Background: in a steering servo's gear train, one slender gear takes torque from a brass wheel at its lower end and drives a hardened steel wheel near its top. Heights in mm from the lower bush's thrust face.

- Two brass bushes, bore Ø2.02, each 2.0 deep, facing each other at heights 0 and 6.0; closed 0.1 beyond. Float 0.1 at each end.
- Brass wheel: round hole Ø3.5 through a web from 0.1 to 2.1. The gear must grip it at 0.10 N m.
- Driven wheel: 49 teeth, module 0.3, profile shift −0.4, 60 HRC, 9 away, heights 3.4 to 5.8.
- Tooth force 61 N at overload; 1,800 rpm running free; greased.
- The gear must not tilt under load.
- 3,000 needed yearly.

Centres of 9 mm with a 49-tooth wheel leave 11 teeth, shifted +0.4, on a root circle of 2.79 mm. A 2 mm bore would leave less than 0.4 mm of rim, so the gear is solid and turns on its own journals. They are 2.005 mm across and 1.9 mm long, one on each side of the driven mesh, so the load cannot tilt it.

With 61 N on the teeth, contact stress reaches about 1,500 MPa. The piece is therefore 16MnCr5: turned with both journals in one chucking, hobbed and case-hardened. Journals and stubs are then ground in one holding.

The toothed length is 5.8 mm, which leaves the float. Over the lowest 2.0 mm the teeth are cut down to 3.54 mm stubs. Being hard, they bite into the brass wheel's 3.5 mm hole at any angle.

The part in build123d (millimetres):

```python
"""Second pinion. Too small for a bore, so it is cut on its shaft; the journals run in bushes on both sides of its load.
z = 0 is the stubs' lower end, 0.1 above the lower bush's thrust face"""

import math
from build123d import *

EDGE_BREAK = 0.15
CEILING = 34.4
HOOD_TOP = 27.8
PRESSURE_ANGLE = 20
SECOND_PINION = (0.3, 11, 0.4, 0.01)
PIN_D = 2.0
AXLE_D = PIN_D + 0.005  # the journals, at the middle of m6
JOURNAL_L = 1.9
FLOAT = 0.1
BUSH_FLANGE_T = 0.3
SECOND_STUB = (3.5, 0.04)
TOOTH_CHAMFER = 0.15
DRUM_WEB_T = 2.0
SECOND_PINION_Z = HOOD_TOP + BUSH_FLANGE_T + FLOAT
GEARS_TOP = CEILING - BUSH_FLANGE_T - FLOAT
SECOND_PINION_L = GEARS_TOP - SECOND_PINION_Z
UP = (Align.CENTER, Align.CENTER, Align.MIN)


def polar(radius, angle):
    return radius * math.cos(angle), radius * math.sin(angle)


def half_section(*points):
    """The (radius, z) outline of a round piece, ready to revolve."""
    with BuildSketch(Plane.XZ) as sketch:
        Polygon(*points, align=None)
    return sketch.sketch


def tip_d(gear):
    module, teeth, shift, _ = gear
    return module * (teeth + 2 + 2 * shift)


def root_d(gear):
    module, teeth, shift, _ = gear
    return module * (teeth - 2.5 + 2 * shift)


def flank(gear, outside_d):
    """Three points up an involute flank, as (radius, angle from the tooth's middle)."""
    module, teeth, shift, thinning = gear
    alpha = math.radians(PRESSURE_ANGLE)
    base = module * teeth / 2 * math.cos(alpha)
    at_base = (math.pi / 2 + 2 * shift * math.tan(alpha) - thinning / module) / teeth + math.tan(alpha) - alpha
    low, high = max(base, root_d(gear) / 2), outside_d / 2
    rolls = [(r, math.acos(base / r)) for r in (low, (low + high) / 2, high)]
    return [(r, at_base - math.tan(roll) + roll) for r, roll in rolls]


def tooth_gaps(gear):
    """All gaps of a gear whose first tooth lies on +x."""
    teeth, root = gear[1], root_d(gear) / 2
    side = [(r, math.pi / teeth - half) for r, half in flank(gear, tip_d(gear) + 0.02)]
    left, right = [polar(r, a) for r, a in side], [polar(r, -a) for r, a in side]
    with BuildSketch() as gap:
        with BuildLine():
            ThreePointArc(*left)
            Polyline(left[2], (side[2][0] + 0.3, 0), right[2])
            ThreePointArc(*right)
            if side[0][0] > root:
                Polyline(left[0], polar(root, side[0][1] * 0.7), polar(root, -side[0][1] * 0.7), right[0])
            else:
                Line(left[0], right[0])
        make_face()
    with BuildSketch() as gaps:
        with PolarLocations(0, teeth, start_angle=180 / teeth):
            add(gap.sketch)
    return gaps.sketch


def pinion_outline(gear, length, stub_d, stub_length, lead):
    """A pinion's turned outside from the stub's end on, as (radius, z). Its teeth run the whole length, and from z = 0 are turned down to stubs."""
    tip, stub = tip_d(gear) / 2, stub_d / 2
    return [(stub - lead, 0), (stub, lead), (stub, stub_length), (tip, stub_length), (tip, length - TOOTH_CHAMFER), (tip - TOOTH_CHAMFER, length)]


outside = pinion_outline(SECOND_PINION, SECOND_PINION_L, sum(SECOND_STUB), DRUM_WEB_T, TOOTH_CHAMFER)
with BuildPart() as pinion:
    revolve(half_section((0, SECOND_PINION_L), (0, 0), *outside))
    extrude(tooth_gaps(SECOND_PINION), amount=SECOND_PINION_L, mode=Mode.SUBTRACT)
    with Locations((0, 0, -JOURNAL_L)):
        Cylinder(AXLE_D / 2, SECOND_PINION_L + 2 * JOURNAL_L, align=UP)
    chamfer(pinion.edges().group_by(Axis.Z)[0] + pinion.edges().group_by(Axis.Z)[-1], EDGE_BREAK)

result = pinion.part
```
